The electronics of an underwater vehicle sit in a dry cylindrical housing. This is its body, between two end flanges.

- Depth 45 m: 0.45 MPa from outside.
- Each flange has a spigot 106.35 mm across and 17 mm long. Its two O-rings, 2.5 mm cord, lie in grooves of 102.5 mm bottom diameter, 3 to 6.3 and 9.5 to 12.8 mm from the shoulder. They need 20% squeeze.
- The shoulders, 110 mm across, stand 338 mm apart.
- An electronics tray with rings 103.8 mm across must slide through.
- Neighbouring sheets leave 116 mm clear round the axis.
- Each flange lies in an open half-round cradle of 110 mm bore, held by a screw from below. For service the front screw comes out, and the tube slides forward through that cradle.
- The tube is drawn off by hand for service, over the seals.
- 25 a year.

Drawn 6061 tube, 110 x 2.5 mm, is already round and straight, so only the ends need a lathe. Its 105 mm bore passes the tray.

The grooves and 20% squeeze ask for a seal bore of 102.5 + 2 x 2 = 106.5 mm. That is 1.5 mm over the drawn bore, so the cut cleans up all round. The seal bores run 19 mm deep, past the spigots, then taper back to the drawn bore.

At each mouth a taper 2 mm long opens the bore by 0.55 mm in radius and leads the O-rings in. It ends before the first groove.

The wall at the seals is 1.75 mm: 0.45 x 55 / 1.75 = 14 MPa. The water also presses the flanges inward with 4.0 kN, about 10 MPa on the thin end faces. In air the cradles' screws hold them. So nothing has to screw into the tube. It is anodised against corrosion.

CAD program (OpenSCAD, mm):

```openscad
// Main tube.

$fn = 192;

TUBE_OD = 110;
TUBE_WALL = 2.5;
TUBE_L = 338;
SPIGOT = 17;
SEAL_STEP = 1.5;

MAIN_BORE = TUBE_OD - 2 * TUBE_WALL + SEAL_STEP;

// The half section of one end: [radius, depth from the end face].
end = [
    [TUBE_OD / 2, 0],
    [MAIN_BORE / 2 + 0.55, 0],
    [MAIN_BORE / 2, 2],
    [MAIN_BORE / 2, SPIGOT + 2],
    [(MAIN_BORE - SEAL_STEP) / 2, SPIGOT + 4]
];

rotate_extrude()
    polygon(concat(
        [for (p = end) [p[0], TUBE_L / 2 - p[1]]],
        [for (k = [len(end) - 1 : -1 : 0]) [end[k][0], end[k][1] - TUBE_L / 2]]
    ));
```
